Background: a toy robot has two glowing blue eyes behind a dark, curved visor. This is the left one. By day it should show an iris and a pupil. Lit, it should glow all over, brightest at the pupil.

Requirements, with depths in mm measured back from the visor's inner face:
- It shows through a round hole of 31.8 in a black mask, which lies between 0.1 and 1.5.
- Behind it stands a white cup, 31.5 inside and 34.1 outside, with its rim at 3.0. The cup holds the eye in place.
- One blue 5 mm lamp of 20 mA shines from a depth of about 25.
- The visor's inner face falls back about 8 across the eye toward the temple, and about 7 toward the top. The eye follows it.
- No paint.
- 100,000 a year.

Without paint, the drawing has to come from thickness. The eye is moulded in blue polystyrene, which is cheap, stiff and takes colour well, and nothing here loads it.

The rim is 2.7 mm thick. A 27 mm iris is sunk by 0.6 mm, and an 18 mm pupil by another 0.6. The plastic behind them is 2.1 and 1.5 mm, so the pupil passes the most light. The bevelled steps also show as rings when the lamp is off. The pupil sits a little inward and low, which gives the eye a direction.

The disc is 31.5 mm across and fills the mask's hole with 0.15 mm of play all round. A 34.9 mm flange, 1.3 mm thick, lies between mask and cup with 0.2 mm of play in depth, so the eye is held without screws or glue, though not clamped. Front and back follow the visor's curve, and the mould parts on the curve of the flange.

CAD program (FreeCAD, mm):

```python
"""Left eye, drawn in its place in the robot: +x is the robot's left, -y its front, and z the height above the floor.

EYE_AT gives depths under the outer skin of the helmet that carries the visor; the visor's inner face lies at 3.7.
"""

import math
import FreeCAD as App
import Part
from FreeCAD import Vector

DRAFT = 1.5
HELMET_HALF = [(12, 169, 300, 60, 2.4), (24, 172, 297, 57.5, 2.4), (35, 176.5, 292.5, 53, 2.4), (44, 184, 287, 47, 2.3), (51, 196, 280, 39.5, 2.2), (56, 208, 273, 31.5, 2.1), (60, 217.5, 266.5, 24.5, 2.0)]
HELMET_ROWS = (*((-x, *rest) for x, *rest in HELMET_HALF[::-1]), *HELMET_HALF)
EYE_X, EYE_Z, EYE_D = 18.8, 253, 31.5
IRIS, PUPIL, EYE_STEP = (18.4, 252.4, 27), (16.6, 249.8, 18), 0.6  # x, z, diameter
EYE_AT = (3.9, 5.3, 6.6)


def step(start, length, degrees):
    return start[0] + length * math.cos(math.radians(degrees)), start[1] + length * math.sin(math.radians(degrees))


LEAN = math.tan(math.radians(DRAFT))


def running(lengths):
    """The running total of some lengths, from 0."""
    run = [0.0]
    for length in lengths:
        run.append(run[-1] + length)
    return run


def spline(points, start, end):
    """A cubic spline through points at the parameters 0, 1, 2..., with the given end derivatives."""
    last = len(points) - 1
    poles = [points[0], points[0] + start * (1 / 3), *points[1:-1], points[-1] - end * (1 / 3), points[-1]]
    for _ in range(60):
        for k in range(1, last):
            before = 1 / 4 if k == 1 else 1 / 6
            after = 1 / 4 if k == last - 1 else 1 / 6
            poles[k + 1] = (points[k] - poles[k] * before - poles[k + 2] * after) * (1 / (1 - before - after))
    curve = Part.BSplineCurve()
    curve.buildFromPolesMultsKnots(poles, [4] + [1] * (last - 1) + [4], [float(k) for k in range(last + 1)], False, 3)
    return curve.toShape()


def section(at, low, high, depth, full, tilt):
    """Half a section of a skin: an arch from low to high that leans in from the parting plane."""
    mid, half, fine = (low + high) / 2, (high - low) / 2, []
    for k in range(201):
        c, s = math.cos(k * math.pi / 200), math.sin(k * math.pi / 200)
        r = (abs(c) ** full + abs(s) ** full) ** (-1 / full)
        fine.append((mid + (half - LEAN * depth * r * s) * r * c, depth * r * s * (0 < k < 200)))
    run = running(math.hypot(b[0] - a[0], b[1] - a[1]) for a, b in zip(fine, fine[1:]))
    points = [between(run, fine, run[-1] * k / 12) for k in range(13)]
    start, end = [Vector(tilt * way, -way, -LEAN).normalize() * (run[-1] / 12) for way in (1, -1)]
    return spline([Vector(at + tilt * h, -h, z) for z, h in points], start, end)


def between(places, values, place):
    k = min(max(sum(p <= place for p in places), 1), len(places) - 1)
    t = (place - places[k - 1]) / (places[k] - places[k - 1])
    return [a + (b - a) * t for a, b in zip(values[k - 1], values[k])]


def flowing(rows, grow):
    """Close rows on the smooth curves that the given rows guide, moved outward by grow."""
    rows = list(rows)
    for _ in range(4):
        rows = [rows[0], *(between((0, 1), pair, t) for pair in zip(rows, rows[1:]) for t in (0.25, 0.75)), rows[-1]]
    places, guides = [r[0] for r in rows], []
    for column, out in ((1, -1), (2, 1), (3, 1)):
        slopes = [math.atan2(b[column] - a[column], b[0] - a[0]) for a, b in zip(rows[:1] + rows, rows[1:] + rows[-1:])]
        moved = [(r[0] - out * grow * math.sin(s), r[column] + out * grow * math.cos(s)) for r, s in zip(rows, slopes)]
        moved = [m for k, m in enumerate(moved) if all(m[0] > earlier[0] for earlier in moved[:k])]
        guides.append(([m[0] for m in moved], moved))
    steps = [places[0] - grow + (places[-1] - places[0] + 2 * grow) * k / 200 for k in range(201)]
    return [(s, *(between(*g, s)[1] for g in guides), between(places, rows, min(max(s, places[0]), places[-1]))[4]) for s in steps]


def rise(fine, x, z):
    """How far a skin stands from the parting plane at a point."""
    _, low, high, depth, full = between([r[0] for r in fine], fine, x)
    height = 0
    for _ in range(6):
        share = abs(z - (low + high) / 2) / ((high - low) / 2 - LEAN * height)
        height = depth * max(1 - share**full, 0.001) ** (1 / full)
    return height


def helmet_skin(grow):
    """The front of the helmet, lofted through its rows and filled toward the back; grow moves its skin outward."""
    fine, count = flowing(HELMET_ROWS, grow), 23
    run = running(math.hypot(b[0] - a[0], max(abs(b[c] - a[c]) for c in (1, 2, 3))) for a, b in zip(fine, fine[1:]))
    arches = [section(*between(run, fine, run[-1] * k / (count - 1)), 0.6 * LEAN * (1 - 2 * k / (count - 1))) for k in range(count)]
    front = Part.makeLoft([Part.Wire([a]) for a in arches], False, False, False, 8)
    return front.Faces[0].extrude(Vector(0, 60, 0))


def stamp(circle, depth, base):
    """The bevelled tool that sinks a circle (x, z, diameter) into the front of a skin."""
    bevel = depth + 0.4

    def laid(inset, grow):
        fine = flowing(HELMET_ROWS, grow)
        strokes = [[step(circle, circle[2] / 2 - inset, a + 30 * k) for k in range(7)] for a in (20, 200)]
        return [[Vector(x, -rise(fine, x, z), z) for x, z in stroke] for stroke in strokes]

    def flat(strokes, y):
        return [[Vector(p.x, y, p.z) for p in stroke] for stroke in strokes]

    def closed(strokes):
        edges = []
        for stroke in strokes:
            curve = Part.BSplineCurve()
            curve.interpolate(Points=stroke, Parameters=[float(k) for k in range(len(stroke))])
            edges.append(curve.toShape())
        return Part.Wire(edges)

    wide, narrow = laid(-0.2, base + 0.3), laid(bevel - 0.2, base - depth - 0.3)
    depths = [p.y for stroke in wide + narrow for p in stroke]
    foot, tip = min(depths) - 0.5, max(depths) + 0.5
    return Part.makeLoft([closed(strokes) for strokes in (flat(wide, foot), wide, narrow, flat(narrow, tip))], True, True)


def disc(x, z, d):
    return Part.makeCylinder(d / 2, 45, Vector(x, -70, z), Vector(0, 1, 0))


def make_left_eye():
    front, flange, back = EYE_AT
    eye = helmet_skin(-front).common(disc(EYE_X, EYE_Z, EYE_D))
    eye = eye.fuse(helmet_skin(-flange).common(disc(EYE_X, EYE_Z, EYE_D + 3.4))).removeSplitter()
    eye = eye.cut(helmet_skin(-back))
    for circle, top in ((IRIS, front), (PUPIL, front + EYE_STEP)):
        eye = eye.cut(stamp(circle, EYE_STEP, -top).cut(helmet_skin(-top - EYE_STEP)))
    return eye.removeSplitter()


result = make_left_eye()
Part.show(result)
```
